A rubber track is kept tight by an M20 screw that pushes its idler wheel forward. This part is the fixed point that the screw pushes against.

- It stands on a 3 mm steel deck. Two 4 mm ribs run across under the deck, 36 apart.
- The screw's axis is level, along the machine, 30 above the deck.
- The screw passes through freely. An M20 nut, 30 across flats, bears on the front face, and a lock nut on the rear.
- Load: up to 6 kN rearward along the screw, from the track's pull in reverse and its tension.
- The track returns overhead; stay below 100 above the deck.
- Mud and water all year.
- Two a machine, 400 a year.

The load acts 30 mm above the deck, so the block has to resist tipping as well as pushing. A solid piece of S235 bar, sawn off and welded down, does both with one drilled hole.

It is 40 mm long, so its ends stand over the two ribs and the thin deck isn't bent. Tipping gives 6 kN × 30 / 40 = 4.5 kN on the weld across one end. The 3 mm deck takes a fillet of about 2 mm throat (0.7 × 3) and no more. With 50 mm of width that is 45 MPa, well within what a weld in S235 bears.

The 50 mm width also gives the nuts a full seat, since they measure 35 mm across corners. Under a nut the pressure is about 17 MPa. The hole is 21 mm, so the screw can find its own line. The block is 58 mm high, which leaves 17.5 mm of steel above the hole and plenty of room under the track.

CAD program (build123d, mm):

```python
"""Tension block."""

from build123d import *

CUT = Mode.SUBTRACT
SLEEVE_TUBE = (60, 60, 4, 6)
CLEAR = {3: 3.4, 4: 4.5, 5: 5.5, 6: 6.6, 8: 9, 10: 11, 12: 13.5, 16: 17.5, 20: 22}
DECK_TOP = 215
SLIDE_Z = DECK_TOP + SLEEVE_TUBE[1] / 2
BLOCK_L = 40


def block(xs, ys, zs, r=0, axis=Axis.Z, mode=Mode.ADD):
    """A block between two values of each coordinate; r rounds its edges along axis, or all of them."""
    box = Solid.make_box(*(abs(b - a) for a, b in (xs, ys, zs)), Plane((min(xs), min(ys), min(zs))))
    add(box.fillet(r, box.edges().filter_by(axis) if axis else box.edges()) if r else box, mode=mode)


def bores(points, way, d):
    """Holes from each point, as deep as way is long."""
    add([Solid.make_cylinder(d / 2, Vector(way).length, Plane(Vector(p), z_dir=way)) for p in points], mode=CUT)


def both(half):
    return (-half, half)


with BuildPart() as p:
    block((0, BLOCK_L), both(25), (0, 58))
    bores([(0, 0, SLIDE_Z - DECK_TOP)], (BLOCK_L, 0, 0), CLEAR[20] - 1)

result = p.part
```
